- Links a motor crank to a lever, to rock the folding arms of a food machine.
- Datum: the crank's axis, lever side negative. With the machine open, the crank's pin is at (15.0, 15.0) mm and the lever's pin at (-190.0, 0) mm.
- Both pins are 8 mm shoulders, 8 mm long between the lever's or crank's face and a 13 mm head.
- The crank rocks 90° and the lever 39°, once per roll, in about a second each way.
- The motor is limited to 3.1 N m. The rod's least lever arm about the crank is 13.9 mm, so it carries up to 223 N, in push or pull.
- Dry side bay; no regular greasing.
- One per machine, 800 a year.

The pins' places fix the length: √(205² + 15²) = 205.6 mm between centres. A flat bar with round ends is enough, laser-cut from 6 mm 304.

It is 18 mm wide. At an eye, (18 - 10) x 6 = 48 mm² remains, so 223 N gives 4.6 MPa. In push it would buckle only above 14 kN. The size therefore comes from the joints: 6 mm of thickness gives the bushes a proper seat, and 18 mm leaves 4 mm of metal round them.

Both eyes are reamed to 10 mm for flanged acetal bushes with 8 mm bore, which run without grease. A bush 7.5 mm long overall fits the 8 mm shoulder with 0.5 mm of end play, so the screws can be tightened hard without clamping the rod. The ends are alike, and the rod can go in either way round.

The model, in CadQuery:

```python
"""Fold rod, drawn along x with its middle at the origin and one face at z = 0.

The pins' places are counted from the machine's origin, where the crank's axis is FOLD_MOTOR; only their distance shapes the rod.
"""

from math import cos, dist, radians, sin
import cadquery as cq


def toward(at, length, angle):
    return at[0] + length * cos(radians(angle)), at[1] + length * sin(radians(angle))


FOLD_SWING = 39
FRONT_PIVOT = (167, 96)
LEVER = 45
CRANK_Y = 372
CRANK_SWING = 90
FOLD_CRANK = LEVER * sin(radians(FOLD_SWING / 2)) / sin(radians(CRANK_SWING / 2))
LEVER_PIN = toward(FRONT_PIVOT, LEVER, -90 + FOLD_SWING / 2)
FOLD_MOTOR = (CRANK_Y, LEVER_PIN[1])
CRANK_PIN = toward(FOLD_MOTOR, FOLD_CRANK, 90 - CRANK_SWING / 2)

length = dist(LEVER_PIN, CRANK_PIN)
result = (
    cq.Workplane("XY")
    .slot2D(length + 18, 18)
    .pushPoints([(-length / 2, 0), (length / 2, 0)])
    .circle(5)
    .extrude(6)
)
```
